Background: the rear of a robot's shoulder casting is open, so that a drive board can be fitted and serviced. It needs a cover.

Datum: the casting's rear face, heights outward.
- The casting is about 134 mm across there and narrows smoothly outward; the cover continues that line.
- A spigot 124 mm across and 4 mm high stands on the face, with a ring of 3 mm sponge cord round it, to be squeezed to 2 mm.
- Three pillars with M3 threads end at height 11, on a 58 mm circle.
- Wires rise to 15 mm.
- IP54 against wood dust and splashes; the screws must not leak.
- People touch and bump it: no edges, and no screw heads standing out.
- It comes off for service with a plain key.
- Need: 300 a year.

A closed, rounded shell that people touch suits moulded PC-ABS: tough, light and coloured right through. At 300 a year over several years, one simple mould pays for itself, if it opens straight. The shell narrows toward its crown, so it leaves the mould along its axis without slides.

The wall is 2.5 mm. The rim starts 2 mm above the casting's face and so squeezes the cord by a third. The spigot guides the shell on with 0.6 mm of play all round; the screws, with 0.2 mm in their holes, centre it. The crown ends at height 20, which leaves 17.5 mm inside for the wires, and its edge is rounded to 7 mm. Left plain, the rim's outer edge would be sharp, at about 65 degrees, and fingers can reach it at the 2 mm gap, so it is rounded to 0.5 mm. The rim stays flat out to about 131 mm across, past the cord's outside at 130, and the mould parts at the widest line of this radius, so it still opens straight.

Three wells, 7 mm deep and about 7 mm wide, take the screw heads out of reach. Their 2 mm floors rest on the pillars at height 11, so tightening the screws can't crush the seal or bend the shell. The wells widen upward for draft, and each is closed with a soft plug. Fillets of 1 mm join the wells to the shell inside.

The part in build123d (millimetres):

```python
"""Shoulder cap. z runs outward from the casting's mouth, at its other end: the rear face, from which the brief's heights count, lies at z = 193."""

import math
from types import SimpleNamespace
from build123d import *

class Sizes(SimpleNamespace):
    """A set of named sizes."""


SEAM = 1  # gap between two links
CLEARANCE = {2.5: 2.9, 3: 3.4, 4: 4.5, 5: 5.5, 6: 6.6, 8: 9, 10: 11}
SEAL_WIDTH = 4
LIP = 1  # shoulder behind a bearing
REAR_WALL, BRAKE_RECESS = 7.5, 1  # the rear bearing stands out of its wall and centres the brake
WAVE_HIGH = 1  # spring before the front bearing: 2 mm free, 30 N as fitted; each cartridge gives its waves and its thickness
FLANGE_END = 5.5
SENSOR_RECESS = 1.5
STANDOFF = 12
CAP_STANDOFF = 20
BOARD_THICK = 2
HEAD = (4.5, 9, 3)  # encoder read head: across the track, along it, high
HEAD_GAP = 0.5
BRIDGE_THICK = 1
POST_ANGLE = 30
BALL_BEARINGS = {"6705": (25, 32, 4, 7), "6706": (30, 37, 4, 8), "6708": (40, 50, 6, 23),
                 "6804": (20, 32, 7, 18), "6805": (25, 37, 7, 22), "6806": (30, 42, 7, 26)}  # bore, outside, width, grams
LARGE_BOARD = Sizes(name="large", d=90, hole=24, post_pcd=58, tracks=(15.5, 22), spurs=2,
                    sockets=dict(branch=(34, 90, 180), tube=(28.5, 217, 90), sensor=(18, 164, 90), motor=(33, 0, 90), brake=(39, 50, 0), thermistor=(36, 20, 0)))
SMALL_BOARD = Sizes(name="small", d=72, hole=15, post_pcd=48, tracks=(11, 17), spurs=1,
                    sockets=dict(branch=(22.5, 101, 180), tube=(23.5, 210, 90), sensor=(11.5, 170, 90), motor=(29.5, 4, 90), brake=(30.5, 42, 0), thermistor=(31, 23, 0)))


def cartridge(**given):
    """The sizes of a cartridge, with the depths at which its pieces stack. Its rated torque is the motor's, times the ratio, at 80% efficiency."""
    j = Sizes(**given)
    j.case_d, j.mouth_d = j.flange_d + 6, j.flange_d + 7
    j.z_flange = -SEAM - j.spigot
    j.z_radial = -SEAM - j.spigot / 2 - 0.5
    j.z_sensor = j.z_seat - j.sensor_l
    j.z_spokes = j.z_sensor + SENSOR_RECESS
    j.z_shim = j.z_sensor - j.hub_t - 1
    j.z_roller = j.z_shim - j.roller[2]
    j.z_lip = j.z_roller - j.lip_t
    j.z_web = j.z_flange + j.hub_m + 0.5
    j.z_clamp = FLANGE_END + 1 + j.m
    j.z_split = j.z_clamp + j.clamp_t
    j.z_spline = j.z_seat + j.cup_depth
    j.z_shield = j.z_spline + j.spline_w
    j.z_motor = j.z_shield + j.plate_t
    j.z_nose = j.z_spline + j.cam_web
    j.z_front = j.z_shield + 1 + SEAL_WIDTH + LIP + WAVE_HIGH
    j.z_collar = j.z_front + BALL_BEARINGS[j.front][2] + 1
    j.z_stack = j.z_collar + 2
    j.z_wall = j.z_stack + j.stack + j.winding + 1
    j.z_leads = j.z_stack + j.stack + j.winding / 2
    j.z_brake = j.z_wall + REAR_WALL
    j.z_hub = j.z_brake + BRAKE_RECESS
    j.z_rear = j.z_hub - BALL_BEARINGS[j.rear][2]
    j.z_back = j.z_brake + j.brake_l
    j.z_clip = j.z_back - 3
    j.z_tail = j.z_back + 5
    j.z_board = j.z_back + STANDOFF
    j.z_track = j.z_board - HEAD[2] - HEAD_GAP
    j.z_top = j.z_board + BOARD_THICK
    j.z_bridge = j.z_back + CAP_STANDOFF
    return j


LARGE = cartridge(
    size=32, m=5, seam_m=5, hub_m=6, cup_m=8, count=12, hub_count=12, flange_d=138, flange_bore=78, bridge_pcd=90, spigot=15, band_d=154, mount_pcd=134, pilot_d=118, z_seat=41, land=18,
    sensor_d=106, sensor_l=13, sensor_t=7, sensor_pcd=94, window=(28, 40), spoke=6, hub_t=10, hub_pcd=64, hub_d=88, hub_pilot=44,
    roller=(80, 120, 16), roller_kn=42.1, lip_t=4, clamp_t=10, cup_room=90,
    spline_d=110, spline_w=14, spline_pcd=100, teeth_d=81.28, cup_depth=24, boss_d=52, boss_t=4, boss_bore=26, boss_pcd=40, cam_web=5, cam_m=3, cam_pcd=31,
    plate_t=4, nose_d=38, front="6708", wave=(6, 0.25), rear="6806", shaft_bore=24, tube=(22, 19),
    motor_d=85, stack=34, winding=5.5, gap_d=63, rotor_bore=51, lead_hole=9, torque=3.5, amps=18, rpm=2000,
    brake_d=84, brake_l=20, brake_pcd=74, brake_nm=5, board=LARGE_BOARD, rated=280, peak=346,
    screws=dict(mount=40, clamp=16, sensor=16, flange=25, radial=16, cup=16, spline=30, cam=10, brake=25),
    grams=dict(spline=445, cup=125, cam=250, outer=402, inner=298, stack=525, windings=120, magnets=255, brake=560, ring=57, clip=3, foil=0.4))
MEDIUM = cartridge(
    size=25, m=4, seam_m=4, hub_m=5, cup_m=6, count=12, hub_count=12, flange_d=110, flange_bore=60, bridge_pcd=70, spigot=13, band_d=124, mount_pcd=105, pilot_d=92, z_seat=34, land=16,
    sensor_d=80, sensor_l=10, sensor_t=5.5, sensor_pcd=70, window=(21, 30), spoke=5, hub_t=8, hub_pcd=48, hub_d=66, hub_pilot=30,
    roller=(60, 90, 13), roller_kn=24.3, lip_t=3.5, clamp_t=8, cup_room=67,
    spline_d=85, spline_w=10, spline_pcd=75, teeth_d=63.5, cup_depth=22, boss_d=40, boss_t=3.5, boss_bore=20, boss_pcd=30, cam_web=5, cam_m=2.5, cam_pcd=23,
    plate_t=3.5, nose_d=28, front="6706", wave=(5, 0.25), rear="6805", shaft_bore=18, tube=(17, 15),
    motor_d=60, stack=30, winding=4.5, gap_d=43, rotor_bore=33, lead_hole=8, torque=1.45, amps=11, rpm=3000,
    brake_d=66, brake_l=16, brake_pcd=58, brake_nm=2, board=LARGE_BOARD, rated=116, peak=163,
    screws=dict(mount=35, clamp=16, sensor=12, flange=20, radial=16, cup=12, spline=25, cam=10, brake=20),
    grams=dict(spline=210, cup=70, cam=118, outer=173, inner=127, stack=260, windings=45, magnets=120, brake=290, ring=62, clip=1.8, foil=0.3))
SMALL = cartridge(
    size=20, m=3, seam_m=4, hub_m=4, cup_m=5, count=12, hub_count=8, flange_d=82, flange_bore=42, bridge_pcd=50, spigot=11, band_d=94, mount_pcd=81, pilot_d=74, z_seat=26, land=13,
    sensor_d=58, sensor_l=8, sensor_t=4.5, sensor_pcd=51, window=(17, 22), spoke=4, hub_t=6, hub_pcd=32, hub_d=46, hub_pilot=22,
    roller=(40, 65, 10), roller_kn=10.6, lip_t=3, clamp_t=6, cup_room=54,
    spline_d=70, spline_w=7.5, spline_pcd=62, teeth_d=50.8, cup_depth=21, boss_d=32, boss_t=3, boss_bore=16, boss_pcd=24, cam_web=4, cam_m=2.5, cam_pcd=19,
    plate_t=3, nose_d=24, front="6705", wave=(3, 0.4), rear="6804", shaft_bore=14, tube=(13, 11),
    motor_d=50, stack=14, winding=4, gap_d=35, rotor_bore=26, lead_hole=7, torque=0.42, amps=4.5, rpm=3750,
    brake_d=55, brake_l=12, brake_pcd=48, brake_nm=0.6, board=SMALL_BOARD, rated=33, peak=56,
    screws=dict(mount=25, clamp=12, sensor=10, flange=16, radial=12, cup=10, spline=20, cam=8, brake=16),
    grams=dict(spline=130, cup=45, cam=74, outer=93, inner=67, stack=86, windings=26, magnets=49, brake=150, ring=43, clip=1.2, foil=0.2))
CAP_WALL = 2.5
CAP_GAP = 2
CAP_RIM = 0.5  # radius of the rim's outer edge, which fingers can reach; the rim stays flat over the cord's outside
CAP_WELL, CAP_FLOOR, CAP_FILLET, CAP_PLUG = 7, 2, 1, (8.2, 2.5)
SHOULDER = Sizes(name="Shoulder", joint=LARGE, port=LARGE, at=104.5, blend=12, cut=193, crown=7,
                 barrel=[(79, 0), (81, 50), (82, 105), (79, 150), (70, 186), (56, 213)], branch=[(62, 0), (72, 35), (77, 70), (79, 105)])
ELBOW = Sizes(name="Elbow", joint=SMALL, port=MEDIUM, at=90, blend=13, cut=166, crown=9,
              barrel=[(49, 0), (56, 35), (64, 90), (62, 130), (53, 166), (44, 184)], branch=[(50, 0), (57, 28), (62, 56), (64, 84.5)])
MOULD_DRAFT = 0.6
ELBOW_EYE_TURN = -25
ELBOW_EYE_SCREW_PLACES = ((-8.5, 8.5), (8.5, -8.5))
ELBOW_EYE_PILOT = (2.5, 7.5)  # diameter, depth; blind, so that the cap stays sealed
UP = (Align.CENTER, Align.CENTER, Align.MIN)
DOWN = (Align.CENTER, Align.CENTER, Align.MAX)
BARREL_PLANE = Plane((0, 0, 0), x_dir=(0, -1, 0), z_dir=(-1, 0, 0))  # sketch x is the radius, sketch y the depth


def spun(plane, corners=(), curve=()):
    """A solid of revolution about the plane's y axis: through corners, or under a smooth curve."""
    with BuildPart() as body:
        with BuildSketch(plane):
            with BuildLine():
                if curve:
                    Spline(*curve)
                    Polyline(curve[-1], (0, curve[-1][1]), (0, curve[0][1]), curve[0])
                else:
                    Polyline(*corners, close=True)
            make_face()
        revolve(axis=Axis(plane.origin, plane.y_dir))
    return body.part


def barrel_radius(h, z):
    return Edge.make_spline([Vector(row) for row in h.barrel]).find_intersection_points(Axis((0, z, 0), (1, 0, 0)))[0].X


def cap_post(h):
    """Length of the standoffs between tie bridge and cap."""
    return 5 * int((h.barrel[-1][1] - h.joint.z_bridge - BRIDGE_THICK - CAP_FLOOR - CAP_PLUG[1] - 3.2) / 5)


def cap_body(h, wall):
    """The barrel's crown beyond the parting; with a wall, the room under it."""
    start, end = h.cut + CAP_GAP, h.barrel[-1][1] - wall
    depths = [start + (end - start) * k / 4 for k in range(5)]
    dome = spun(BARREL_PLANE, curve=[(barrel_radius(h, min(z, h.barrel[-1][1] - 0.01)) - 1.08 * wall, z) for z in depths])
    with BuildPart() as crown:
        add(dome)
        fillet(crown.faces().sort_by(Axis.Z)[-1].edges(), h.crown - wall)
    return crown.part


ELBOW_EYE_SEAT = Pos(0, 0, ELBOW.barrel[-1][1]) * Rot(0, 0, ELBOW_EYE_TURN)


def cap_wells(h, wall):
    """The three screw wells, and in the elbow's cap the two pilots for its hose eye; with a wall, the bosses round them."""
    floor = h.joint.z_bridge + BRIDGE_THICK + cap_post(h) + (0 if wall else CAP_FLOOR)
    with BuildPart() as wells:
        with Locations((0, 0, floor)):
            with PolarLocations(h.joint.board.post_pcd / 2, 3, POST_ANGLE):
                Cone(CAP_WELL / 2 + wall, CAP_WELL / 2 + wall + 0.4, 14, align=UP)
                if not wall:
                    Cylinder(CLEARANCE[3] / 2, CAP_FLOOR, align=DOWN)
        if h is ELBOW:
            pilot, depth = ELBOW_EYE_PILOT
            mouth, bottom = tapered(pilot + 2 * wall, depth + wall)
            with Locations(ELBOW_EYE_SEAT), Locations(*ELBOW_EYE_SCREW_PLACES):
                Cone(bottom, mouth, depth + wall, align=DOWN)
    return wells.part


def cap_room(h):
    inside, bosses = cap_body(h, CAP_WALL), cap_wells(h, 1.8)
    with BuildPart() as hollow:
        add(inside)
        add(bosses, mode=Mode.SUBTRACT)
        fillet(hollow.edges(Select.NEW), CAP_FILLET)
    return hollow.part


def tapered(d, length):
    """The radii at both ends of a round with draft."""
    return d / 2, d / 2 - length * math.tan(math.radians(MOULD_DRAFT))


h = SHOULDER

outside, hollow, wells = cap_body(h, 0), cap_room(h), cap_wells(h, 0)
with BuildPart() as cap:
    add(outside)
    fillet(cap.faces().sort_by(Axis.Z)[0].edges(), CAP_RIM)
    add(hollow, mode=Mode.SUBTRACT)
    add(wells, mode=Mode.SUBTRACT)

result = cap.part
```
